Each end of each of twelve stator teeth in a servo motor needs a piece that keeps 72 turns of 0.4 mm wire off the iron at up to 120 °C, which makes 1,200,000 a year. Heights count from the end of the iron and radii from the axis: the tooth is 3.4 mm wide from 16 to 24.4, its shoe reaches in to the bore at 15, a 1.2 mm hole lies at 25.7, slot film 0.25 thick stands 2.3 up both flanks, and the coil's end turns rise to about 5.1 at radius 17.2 and 6.9 at radius 24. At the rear end two pins, 0.64 mm square, stand at radius 25, 2.4 apart, and a circuit board rests at 8.4; a film sleeve surrounds everything at 26.38, the bore must stay open for the rotor, and a winding needle passes between neighbours through a 2.4 mm gap. After winding, a wedge 0.8 thick slides lengthwise into each slot, behind the shoes from 16.3 to 17.1, and must pass the piece.

One shape serves both ends, so a single PBT-GF30 V0 moulding covers all 24 places; the front ones simply get no pins.

A plinth 2.4 mm high follows the tooth's outline, and the slot film stands against its flanks, 0.1 mm below its top. Above it a crown with 0.7 mm rounded edges turns the wire without a sharp corner.

The inner cheek is 5.5 mm high, just above the coil there, and 5.6 mm wide, which leaves the needle its 2.4 mm. From radius 16 outwards it narrows to the tooth's 3.4 mm, so that the wedge slides past. The outer cheek is 10.4 mm wide and rises to 8.4 mm at its sides to carry the board. Between them a shelf at 6 mm leaves the pins free for the wire's ends.

The pins' corners measure 0.86 mm and bite into 0.8 mm round holes. A 1.14 mm peg, 2 mm long, places the piece on the iron until the coil ties it down.

The part in CadQuery (millimetres):

```python
"""Tooth insulator."""

from math import radians, sqrt, tan
import cadquery as cq

DRAFT_IN = 3
STATOR_D, STATOR_BORE = 54, 30
TOOTH_W = 3.4
SHOE_R = 16
ROOT_R = 24.4
FILM_T = 0.25
FILM_PLAY = 0.03
WEDGE_T = 0.8
WEDGE_PLAY = 0.05
PLINTH_H, INSULATOR_CAP, INSULATOR_R = 2.4, 3.2, 26.3
INSULATOR_PEG_D, INSULATOR_PEG_L, INSULATOR_PEG_R, INSULATOR_PLAY = 1.2, 2, 25.7, 0.06
INNER_CHEEK_W, INNER_CHEEK_H, OUTER_CHEEK_W, OUTER_CHEEK_H = 5.6, 5.5, 10.4, 8.4
TERMINAL_SEAT_D = 0.8
TERMINAL_R = 25
TERMINAL_PITCH = 2.4
TERMINAL_SUNK = 3.2
SHELF_H = 6
BORE_DRAFT = 0.6
LINING = FILM_PLAY + FILM_T + 0.02
COIL_INNER_R = SHOE_R + LINING + WEDGE_T + WEDGE_PLAY
COIL_OUTER_R = ROOT_R - LINING - 0.1

TERMINALS = [(TERMINAL_R, s * TERMINAL_PITCH / 2) for s in (-1, 1)]


def strip(z, start, end, width):
    """A band along X, within the circle of the insulators."""
    plane = cq.Workplane("XY", origin=(0, 0, z))
    if end < INSULATOR_R:
        return plane.moveTo((start + end) / 2, 0).rect(end - start, width)
    corner = sqrt(INSULATOR_R**2 - (width / 2) ** 2)
    return (
        plane.moveTo(start, -width / 2)
        .lineTo(corner, -width / 2)
        .threePointArc((INSULATOR_R, 0), (corner, width / 2))
        .lineTo(start, width / 2)
        .close()
    )


def make_tooth_insulator():  # z = 0 lies on the end of the stack
    face, rim, crown = STATOR_BORE / 2 + 0.05, STATOR_D / 2, INSULATOR_CAP - PLINTH_H

    # The plinth has the outline of the iron, and the liners stand up its flanks
    insulator = (
        strip(0, face, SHOE_R, INNER_CHEEK_W).extrude(PLINTH_H)
        .union(strip(0, SHOE_R, ROOT_R, TOOTH_W).extrude(PLINTH_H))
        .union(strip(0, ROOT_R, rim, OUTER_CHEEK_W).extrude(PLINTH_H))
    )

    # The crown that the wire turns over, and the cheeks; the outer one carries the ring board
    cap = (
        cq.Workplane("YZ", origin=(COIL_INNER_R - 0.5, 0, PLINTH_H + crown / 2))
        .rect(TOOTH_W, crown)
        .extrude(COIL_OUTER_R - COIL_INNER_R + 1)
        .edges("|X and >Z")
        .fillet(crown - 0.1)
    )
    insulator = insulator.union(cap)
    for band, height in (
        ((face, SHOE_R, INNER_CHEEK_W), INNER_CHEEK_H),
        ((face, COIL_INNER_R, TOOTH_W), INNER_CHEEK_H),
        ((COIL_OUTER_R, rim, OUTER_CHEEK_W), OUTER_CHEEK_H),
    ):
        insulator = insulator.union(strip(PLINTH_H, *band).extrude(height - PLINTH_H, taper=BORE_DRAFT))

    # The shelf with the holes for the terminal pins, and the peg that goes into the stack
    top = OUTER_CHEEK_H + 1
    top_half = TERMINAL_PITCH + (top - SHELF_H) * tan(radians(DRAFT_IN))
    shelf = (
        cq.Workplane("YZ", origin=(TERMINAL_R - TERMINAL_PITCH, 0, 0))
        .polyline([(-TERMINAL_PITCH, SHELF_H), (TERMINAL_PITCH, SHELF_H), (top_half, top), (-top_half, top)])
        .close()
        .extrude(2 * TERMINAL_PITCH)
    )
    seats = (
        cq.Workplane("XY", origin=(0, 0, SHELF_H))
        .pushPoints(TERMINALS)
        .circle(TERMINAL_SEAT_D / 2)
        .extrude(-TERMINAL_SUNK)
    )
    peg = (
        cq.Workplane("XY")
        .moveTo(INSULATOR_PEG_R, 0)
        .circle((INSULATOR_PEG_D - INSULATOR_PLAY) / 2)
        .extrude(-INSULATOR_PEG_L)
        .faces("<Z")
        .edges()
        .chamfer(0.2)
    )
    return insulator.cut(shelf).cut(seats).union(peg)


result = make_tooth_insulator()
```
